- Closes the cord end of a rack power strip and covers its 42 mm connection bay. It also anchors the supply cord against 60 N.
- Datum: middle of the housing's end, a 44 mm square with side grooves of 2 × 0.6 mm, 5, 9 and 13 mm below it.
- Housing: 40.8 mm inside, front face 22 mm above the datum. Rails 1.4 mm wide, 10.5 to 12 mm below that face. A lip hooks behind each of the cover's skirts: 1.2 mm thick and 2 mm high, 3.3 mm from the side wall, on a ledge 14.25 mm below that face.
- Fixing: two ST 2.9 × 13 pan-head screws, 19 mm either side of the datum, heads 5.5 × 2.4 mm.
- A rack bracket seats flat on the outside with four ST 2.9 screws on a 32 mm square, entering 6.5 mm at most.
- Cord: jacket 8.5 mm, axis 6.5 mm below the datum.
- A clamp bridge presses on the cord from the front, 8.5 mm inside the housing's end. Its two ST 2.9 screws, 17 mm apart, come from the back.
- Hands press on the cover.
- 20,000 a year.

End plate and bay cover are one moulding in flame-retardant PC-ABS, drawn along the strip, with slides for the cover's face and grooves.

The bracket must seat flat, so the fixing screws' heads are sunk. A 1.2 mm seat, the 2.4 mm head and 0.1 mm to spare make the plate 3.7 mm thick. The seats are flat, because only 1.4 mm of plastic lies between each screw's hole and the cap's edge, and a countersunk head would wedge it. The bracket's pilot holes are 7 mm deep and blind, in bosses that reach 4.8 mm behind the plate.

The cord enters through a 12 mm hole with a mouth rounded to 2 mm. Behind it a half-round saddle runs 12.5 mm inward. The clamp's screws pass through slots that are open on the inner end, so the mould needs no slide for them; a pull on the cord draws the screws against the closed ends.

The cover is 2 mm thick, and 3 mm along the middle for hands.

CAD program (CadQuery, mm):

```python
"""Cord cap. End plate and connection cover in one; the origin is the middle of the housing's end."""

from math import radians, sqrt, tan
import cadquery as cq

SIDE = 44
COVER = 42
DRAFT, FINE_DRAFT = 1, 0.5
PROFILE_WALL = 1.6
GROOVES, GROOVE_W, GROOVE_DEEP, GROOVE_PITCH, GROOVE_DOWN = 3, 2, 0.6, 4, 9
INSIDE = SIDE / 2 - PROFILE_WALL
RAIL_DOWN, RAIL_H, RAIL_W = 10.5, 1.5, 1.4  # the housing's rails, which hold the cover
PORT_Y = 19
CLEAR_D = 3.2
HEAD_H = 2.4
PLATE, SEAM, PLAY, END_PLAY = 2, 0.3, 0.25, 0.2
MODULE_W = 2 * (INSIDE - PLAY)
SKIRT = 2.8
SKIRT_H = 14
LIFT = 0.3
COVER_PLATE, PAD_W, PAD_SLOPE = 3, 24, 20  # the cover is thicker along its middle, to bear a hand
CAP_CHAMFER = 1
END_CAP = 8.5
POCKET_W = 6
BRACKET_PITCH, BRACKET_D = 32, 2.5
BOSS_D = 5.6
BRACKET_DEEP = 7
HEAD_SEAT = 1.2  # the cord cap's thickness between each screw head and the housing's end
HEAD_SUNK = 0.1  # the heads lie below the cord cap's face, so that a flat bracket seats on it
CORD_PLATE = HEAD_SEAT + HEAD_H + HEAD_SUNK
ENTRY_DOWN, ENTRY_D, ENTRY_R = 6.5, 12, 2
SLEEVE_L, SLEEVE_WALL = 3, 1.5
CORD_D = 8.5
SADDLE_L, SADDLE_W, SADDLE_T = 12.5, 24, 2
CLAMP_X = 8.5
CLAMP_PITCH = 17


def module_blank(length):
    """The cover's outside, face at z = 0, with the grooves that ride on the housing's rails."""
    grooves = (
        cq.Workplane("XY", origin=(0, 0, -RAIL_DOWN))
        .rarray(1, MODULE_W, 1, 2)
        .rect(length, 2 * RAIL_W)
        .extrude(-(RAIL_H + LIFT))
    )
    return cq.Workplane("XY").rect(length, MODULE_W).extrude(-SKIRT_H).cut(grooves)


def bracket_circles(x, d):
    return (
        cq.Workplane("YZ", origin=(x, 0, 0))
        .rarray(BRACKET_PITCH, BRACKET_PITCH, 2, 2)
        .circle(d / 2)
    )


def cover_opening(draft):
    """Corners of the cover's inside, drawn in by the draft from its open end."""
    half = MODULE_W / 2 - SKIRT + reach * tan(radians(FINE_DRAFT)) - draft
    top = SIDE / 2 - PLATE - draft
    pad = PAD_W / 2 + draft * tan(radians(PAD_SLOPE / 2))
    pad_h = COVER_PLATE - PLATE
    pad_face = pad - pad_h / tan(radians(PAD_SLOPE))
    return [
        (-half, 0),
        (-half, top),
        (-pad, top),
        (-pad_face, top - pad_h),
        (pad_face, top - pad_h),
        (pad, top),
        (half, top),
        (half, 0),
    ]


def saddle_section(plane, grow):
    """The saddle's section, with its outline grown by the draft."""
    half, low = SADDLE_W / 2 + grow, SADDLE_T + grow
    outer, inner = CORD_D / 2 + SLEEVE_WALL + grow, CORD_D / 2 - grow
    outer_y, inner_y = sqrt(outer**2 - low**2), sqrt(inner**2 - grow**2)
    return (
        plane.moveTo(-half, grow)
        .lineTo(-half, -low)
        .lineTo(-outer_y, -low)
        .threePointArc((0, -outer), (outer_y, -low))
        .lineTo(half, -low)
        .lineTo(half, grow)
        .lineTo(inner_y, grow)
        .threePointArc((0, -inner), (-inner_y, grow))
        .close()
    )


reach = COVER - END_PLAY / 2

grooves = (
    cq.Workplane("YZ", origin=(0, 0, -GROOVE_DOWN))
    .rarray(SIDE, GROOVE_PITCH, 2, GROOVES)
    .rect(2 * GROOVE_DEEP, GROOVE_W)
    .extrude(-CORD_PLATE)
)
cap = (
    cq.Workplane("YZ")
    .rect(SIDE, SIDE)
    .extrude(-CORD_PLATE)
    .faces("<X")
    .edges()
    .chamfer(CAP_CHAMFER)
    .cut(grooves)
    .union(module_blank(reach).translate((reach / 2, 0, SIDE / 2)))
    .faces(">X")
    .edges()
    .chamfer(SEAM)
)
opening = (
    cq.Workplane("YZ")
    .polyline(cover_opening(reach * tan(radians(FINE_DRAFT))))
    .close()
    .workplane(offset=reach)
    .polyline(cover_opening(0))
    .close()
    .loft(ruled=True)
)
cap = cap.cut(opening)
cap = cap.union(bracket_circles(0, BOSS_D).extrude(END_CAP - CORD_PLATE, taper=2 * DRAFT))
sleeve = (
    cq.Workplane("YZ", origin=(0, 0, -ENTRY_DOWN))
    .circle(ENTRY_D / 2 + SLEEVE_WALL)
    .extrude(SLEEVE_L)
)
cap = cap.union(sleeve)

# Saddle that the cord is clamped in
saddle = saddle_section(
    cq.Workplane("YZ", origin=(0, 0, -ENTRY_DOWN)), CLAMP_X * tan(radians(DRAFT))
)
saddle = saddle_section(saddle.workplane(offset=CLAMP_X), 0)
saddle = saddle_section(
    saddle.workplane(offset=SADDLE_L - CLAMP_X), (CLAMP_X - SADDLE_L) * tan(radians(DRAFT))
)
cap = cap.union(saddle.loft(ruled=True))

entry = (
    cq.Workplane("YZ", origin=(-CORD_PLATE, 0, -ENTRY_DOWN))
    .circle(ENTRY_D / 2)
    .extrude(CORD_PLATE + SLEEVE_L, taper=DRAFT)
)
cap = cap.cut(entry).faces("<X").edges("%CIRCLE").fillet(ENTRY_R)

# Slots for the clamp's screws; the cord pulls them toward the closed ends
slot_end = CLEAR_D / 2 + SADDLE_L * tan(radians(DRAFT))
slot = (
    cq.Workplane("XY", origin=(CLAMP_X, CLAMP_PITCH / 2, -ENTRY_DOWN))
    .circle(CLEAR_D / 2)
    .extrude(2 * SADDLE_T, both=True)
    .polyline(
        [(0, -CLEAR_D / 2), (SADDLE_L, -slot_end), (SADDLE_L, slot_end), (0, CLEAR_D / 2)]
    )
    .close()
    .extrude(2 * SADDLE_T, both=True)
)
cap = cap.cut(slot).cut(slot.mirror("XZ"))
cap = cap.cut(bracket_circles(-CORD_PLATE, BRACKET_D).extrude(BRACKET_DEEP, taper=DRAFT))

# Flat seats for the screw heads, open to the sides
seat_w = POCKET_W + 2 * CORD_PLATE * tan(radians(DRAFT))
seats = (
    cq.Workplane("YZ", origin=(-HEAD_SEAT - CORD_PLATE, 0, 0))
    .rarray(SIDE, 1, 2, 1)
    .slot2D(SIDE - 2 * PORT_Y + seat_w, seat_w)
    .extrude(CORD_PLATE, taper=DRAFT)
)
ports = (
    cq.Workplane("YZ", origin=(-CORD_PLATE, 0, 0))
    .rarray(2 * PORT_Y, 1, 2, 1)
    .circle(CLEAR_D / 2)
    .extrude(CORD_PLATE)
)
cap = cap.cut(seats).cut(ports)

result = cap
```
